Between the kingpin nut of a skateboard truck and the urethane bushing below it we need a part that spreads the nut's push and keeps the bushing's end from squeezing outwards. Datum: the bushing's end face, on the pin's axis.

The bushing's end is 19.5 mm across with a 1.6 mm chamfer, in 88 Shore A urethane. The pin is 9.53 mm thick. The nut above is 14.3 mm across flats. The nut squeezes the bushing by 1 mm as set and up to about 1.8 mm when tightened, and the bushing pushes harder on one side as the truck steers. An aluminium wall stands 13 mm from the axis and comes closer in a turn, so stay within 23 mm in diameter. It is used outdoors; 100,000 a year.

A drawn cup from strip does both jobs in one piece. I use DC01 steel, 1.52 mm thick, blanked, drawn and pierced, then blackened.

The middle is flat to 14.5 mm across, just more than the nut, so the nut bears on flat metal. Outside it the rim turns down by 50 degrees round an inside radius of 3 mm, about two thicknesses, which the steel takes without cracking.

The rim ends 1.5 mm below the bushing's face, enough to hold the chamfered end. The whole washer is 3 mm high. The outside is kept to 21.5 mm, because the aluminium wall swings towards it when the truck steers.

The hole is 9.8 mm, which leaves 0.14 mm a side on the pin. The washer can follow the nut down and still stays centred.

The model, in OpenSCAD:

```openscad
// Cup washer. Lies on the bushing at z = 0, its rim turned down.

$fn = 96;

cup_washer_d = 21.5;
cup_washer_h = 3;
cup_washer_t = 1.52;
cup_washer_hole = 9.8;
cup_washer_flat = 14.5;  // flat middle
cup_washer_bend = 3;     // inside radius
cup_washer_rim = 50;     // rim angle

outside = cup_washer_bend + cup_washer_t;
rim_x = cup_washer_h * cos(cup_washer_rim);
rim_z = -cup_washer_h * sin(cup_washer_rim);
bend_steps = ceil($fn * cup_washer_rim / 360);

// Point of the bend's section, the angle counted from the flat.
function on_bend(radius, angle) =
    [cup_washer_flat / 2 + radius * sin(angle), -cup_washer_bend + radius * cos(angle)];

module washer_section() {
    polygon(concat(
        [[cup_washer_hole / 2, 0]],
        [for (i = [0 : bend_steps]) on_bend(cup_washer_bend, cup_washer_rim * i / bend_steps)],
        [
            on_bend(cup_washer_bend, cup_washer_rim) + [rim_x, rim_z],
            on_bend(outside, cup_washer_rim) + [rim_x, rim_z]
        ],
        [for (i = [bend_steps : -1 : 0]) on_bend(outside, cup_washer_rim * i / bend_steps)],
        [[cup_washer_hole / 2, cup_washer_t]]
    ));
}

rotate_extrude()
    intersection() {
        washer_section();
        // the rim is trimmed
        translate([0, cup_washer_t - cup_washer_h])
            square([cup_washer_d / 2, cup_washer_h]);
    }
```
